Cargo enters a drone's hold over its front threshold. This cross member supports that threshold.

- Spans the 420 mm gap between two floor beams of 6061 tube, 40 mm high, to which it is welded.
- Its front lies against the rear of a 6 mm door frame, and is welded to it too.
- A 3 mm floor sheet lies across the tops of the floor beams, and its front edge needs support here. Nothing may stand above that level.
- Worst load: the whole 374 kg payload resting on the middle of the threshold while it is pushed in.
- Weld zones in this alloy yield at 115 MPa.
- Two a year, from a workshop that saws and welds.

A length of 6061 box tube, 80 × 40 × 3 mm, sawn square at 420 mm, meets all of this. Its alloy matches the floor beams for welding.

The height is 40 mm, so the top is flush with the beams and the floor sheet lies flat. The 80 mm side lies level and gives the sheet's front edge a broad seat.

Taken as simply supported, the beam sees 3,670 N × 420 mm / 4 = 385 N m in the middle. The section modulus is 9,200 mm³, which gives 42 MPa. That is below even the 115 MPa of a weld zone, and the welded ends relieve the middle further.

A solid bar of the same outline would weigh nearly five times as much. The tube needs no holes or machining.

The model, in build123d:

```python
"""Sill beam. It is drawn on end: z runs along it from one end, x points to the rear and y up."""

from build123d import *

PITCH = {3: 0.5, 4: 0.7, 5: 0.8, 6: 1, 8: 1.25, 10: 1.5, 12: 1.75, 16: 2, 20: 2.5}      # ISO 261, coarse
FRAME = 6
DOOR_FRAME_Y = 340
POWER_Y = 2903
BOX = 40
BOX_WALL = 3
FLOOR_BEAM = (230, 600, DOOR_FRAME_Y - FRAME, POWER_Y)
CROSS_W = 80


def drill(holes):
    """Drills the piece in work. A blind tapped hole runs on at its core size and ends in the drill's point."""
    tools = []
    for at, way, d, depth, kind in holes:
        core, deep = (d - PITCH[d], depth + 3 * PITCH[d]) if kind == "blind tap" else (d, depth)
        point = 0.3 * core if kind.startswith("blind") else 0
        line = [(0, 0), (d / 2, 0), (d / 2, depth), (core / 2, depth), (core / 2, deep), (0, deep + point)]
        tools.append(Plane(at, z_dir=way) * Solid.revolve(Plane.XZ * face_of(dict.fromkeys(line)), 360, Axis.Z))
    add(tools, mode=Mode.SUBTRACT, clean=False)


def face_of(corners):
    return Face(Wire.make_polygon([(*corner, 0) for corner in corners]))


w = CROSS_W
length = 2 * FLOOR_BEAM[0] - BOX
holes = ()
wall = BOX_WALL

with BuildPart() as beam:
    with BuildSketch():
        RectangleRounded(w, BOX, 1)
        Rectangle(w - 2 * wall, BOX - 2 * wall, mode=Mode.SUBTRACT)
    extrude(amount=length)
    if holes:
        drill(holes)

result = beam.part
```
